- The shaft carries a drone's rotor above its arm and is turned by a gear between two bearings.
- Datum: the arm's underside, z = 0. Sizes in mm.
- Two bronze bushes, bore 1.5, lie at z = 1.4 to 3.4 and 10.1 to 12.1.
- The gear is acetal, has a 1.42 bore and is pressed on between them.
- The rotor hub is ABS. Its underside is at z = 13.3. Its socket is 1.5 across with flats 1.24 apart, and ends at z = 15.5. Above that its hole is 1.22.
- An M1.2 x 0.25 nut, 1 high, sits on the hub at z = 16.47.
- Another arm passes over this one at z = 17.8 when the craft is folded.
- Torque: 3.3 mN m in flight, 9.8 with the motor stalled. Speed: up to 8,900 rpm.
- Quantity: 800,000 a year.

I turn the shaft from ground stainless bar on sliding-head lathes, mill its flats there and roll its thread. At 800,000 a year heading it from wire would save metal, but the tip would have to be squeezed to half the wire's section before rolling, and the body would still need grinding to run in the bushes. 304 doesn't rust beside the oiled bushes.

The body is 1.46 mm across. That leaves 0.04 mm in the bushes and 0.04 mm of press in the gear. From z = 13.3 upward two flats, 1.2 mm apart, turn the hub. Taking that section as a 1.2 mm round, stall gives 16 x 9.8 / (π x 1.2³) = 29 MPa, which is low for this steel.

At z = 15.5 a square step seats the hub, and above it the tip is 1.2 mm across for the nut. A slope from z = 15.45 to 15.6 would catch the edge of the hub's 1.22 mm hole: the hub would stop about 0.09 mm above its place and not reach the ends of the flats. Between step and thread a short neck keeps the 1.04 mm that the tip is turned to for rolling, which leaves 0.09 mm inside the hub's hole for the step's corner radius. The hub rests on what the step and the ends of the flats leave, about 0.5 mm², so the nut's torque must be limited. The tip ends at 17.55 mm, just over the nut and 0.25 mm under the other arm's level. The lower end has a 0.2 mm lead for entering the gear and the lower bush.

CAD program (CadQuery, mm):

```python
"""Rotor shaft."""

import cadquery as cq

BUSH_BORE = 1.5
SHAFT_D = BUSH_BORE - 0.04
SHAFT_FLATS = 1.2
SHAFT_Z = (1.3, 17.55)
TIP_D = 1.2
TIP_Z = 15.5  # a square step, which seats the hub
NECK_D = 1.04  # as turned for rolling: the step's corner radius clears the hub's hole
HUB_Z = 13.3

SHAFT_PROFILE = [(0, SHAFT_Z[0]), (SHAFT_D / 2 - 0.2, SHAFT_Z[0]), (SHAFT_D / 2, SHAFT_Z[0] + 0.2), (SHAFT_D / 2, TIP_Z),
                 (NECK_D / 2, TIP_Z), (NECK_D / 2, TIP_Z + 0.2), (TIP_D / 2, TIP_Z + 0.3),
                 (TIP_D / 2, SHAFT_Z[1] - 0.1), (TIP_D / 2 - 0.1, SHAFT_Z[1]), (0, SHAFT_Z[1])]

shaft = cq.Workplane("XZ").polyline(SHAFT_PROFILE).close().revolve(360, (0, 0, 0), (0, 1, 0))

flats = (
    cq.Workplane("XY", origin=(0, 0, HUB_Z))
    .pushPoints([(0, -SHAFT_FLATS / 2 - 0.5), (0, SHAFT_FLATS / 2 + 0.5)])
    .rect(2, 1)
    .extrude(TIP_Z - HUB_Z)
)

result = shaft.cut(flats)
```
